A thin sheet flag has to turn with a shaft and come back to the same angle each time it is removed, and this part joins the two. The shaft's tail is 10 mm across and 13 long, behind a 14 mm shoulder, with a flat 4.3 mm from the axis that runs from 2 to 8 mm behind the shoulder. The flag lies 10 mm behind the shoulder on two M3 screws on a 22 mm circle, the first 81.6° anticlockwise from the flat as seen from the rear; optical switches leave room out to 22 mm from the axis. It carries only the flag's weight, at 32°/s, and 200 are needed a year.

With almost no load, the angle is what matters. An M4 set screw, halfway along, bears on the shaft's flat, which sets the hub's angle. Put on back to front, though, the hub still clamps, and the flag sits 16.8° out. The two M3 holes also let the flag go back half a turn out. A mark in the rear face shows the right way for both: a drill point 1 mm across, 0.5 mm deep and 7.5 mm from the axis, in line with the second M3 hole, 261.6° anticlockwise from the flat. The mark faces the rear, and the flag's arm goes over it.

I turn it from 6061 bar and ream the bore to 10 mm. It is 10 mm long and rests against the shoulder, which puts the flag at its depth without measuring. The 30 mm outside leaves 2.5 mm beyond the M3 threads and gives the set screw 10 mm of thread. The M3 holes go right through, which makes them easy to tap.

The part in build123d (millimetres):

```python
"""Flag hub."""

import math
from build123d import *

EDGE = 0.3  # broken edge
LEAD = 0.5  # lead-in chamfer
POST_ANGLE = 3.5
TAIL_D = 10
TRIM_R = 45
SWITCH_HOLES = 19
FLAG_R = TRIM_R - SWITCH_HOLES / 2
FLAG_W = 17
FLAG_FACE = FLAG_R - 1.2  # from the axis to the inner face of the flag's bent end, which passes through the optical switches
FLAG_HUB_D, FLAG_HUB_L, FLAG_CIRCLE = 30, 10, 22
MARK_D, MARK_DEPTH, MARK_R = 1, 0.5, 7.5  # a drill point: it faces the rear, and the flag's arm goes over it
FLAG_ARC = 2 * math.degrees(math.atan(FLAG_W / 2 / FLAG_FACE))
FIRST_SWITCH = 88
FLAG_TURN = FIRST_SWITCH + FLAG_ARC / 2 - POST_ANGLE - 90  # on its hub


def polar(radius, angle):
    return radius * math.cos(math.radians(angle)), radius * math.sin(math.radians(angle))


def ring(circle, count, start=0):
    return [polar(circle / 2, start + 360 * k / count) for k in range(count)]


FLAG_HUB_HOLES = ring(FLAG_CIRCLE, 2, 90 - FLAG_TURN)
FLAG_HUB_OUT = [(FLAG_HUB_D, 0, LEAD), (FLAG_HUB_D, FLAG_HUB_L, LEAD)]
FLAG_HUB_IN = [(TAIL_D, 0, EDGE), (TAIL_D, FLAG_HUB_L, EDGE)]
STANDING = (Align.CENTER, Align.CENTER, Align.MIN)


def chamfered(corners):
    """(radius, z) points of a closed run of corners, with their chamfers cut."""
    plain = [Vector(corner[0] / 2, corner[1]) for corner in corners]
    points = []
    for k, corner in enumerate(corners):
        if len(corner) == 2:
            points.append(plain[k])
        else:
            points += [plain[k] + (plain[n % len(plain)] - plain[k]).normalized() * corner[2] for n in (k - 1, k + 1)]
    return [(point.X, point.Y) for point in points]


def half_section(outside, inside=None):
    """The sketch that a round piece is revolved from."""
    inside = inside or [(0, outside[0][1]), (0, outside[-1][1])]
    with BuildSketch(Plane.XZ) as section:
        Polygon(*dict.fromkeys(chamfered([*outside, *reversed(inside)])), align=None)
    return section.sketch


def radial(angle, z):
    """A plane on the axis at height z that looks outward at this angle."""
    return Plane((0, 0, z), x_dir=(0, 0, 1), z_dir=(*polar(1, angle), 0))


with BuildPart() as hub:
    revolve(half_section(FLAG_HUB_OUT, FLAG_HUB_IN), Axis.Z)
    with Locations(*FLAG_HUB_HOLES):
        Hole(3 / 2)
    with Locations(radial(0, FLAG_HUB_L / 2)):
        Cylinder(4 / 2, FLAG_HUB_D, align=STANDING, mode=Mode.SUBTRACT)
    with Locations((*polar(MARK_R, 270 - FLAG_TURN), FLAG_HUB_L - MARK_DEPTH)):
        Cone(0, MARK_D / 2, MARK_DEPTH, align=STANDING, mode=Mode.SUBTRACT)

result = hub.part
```
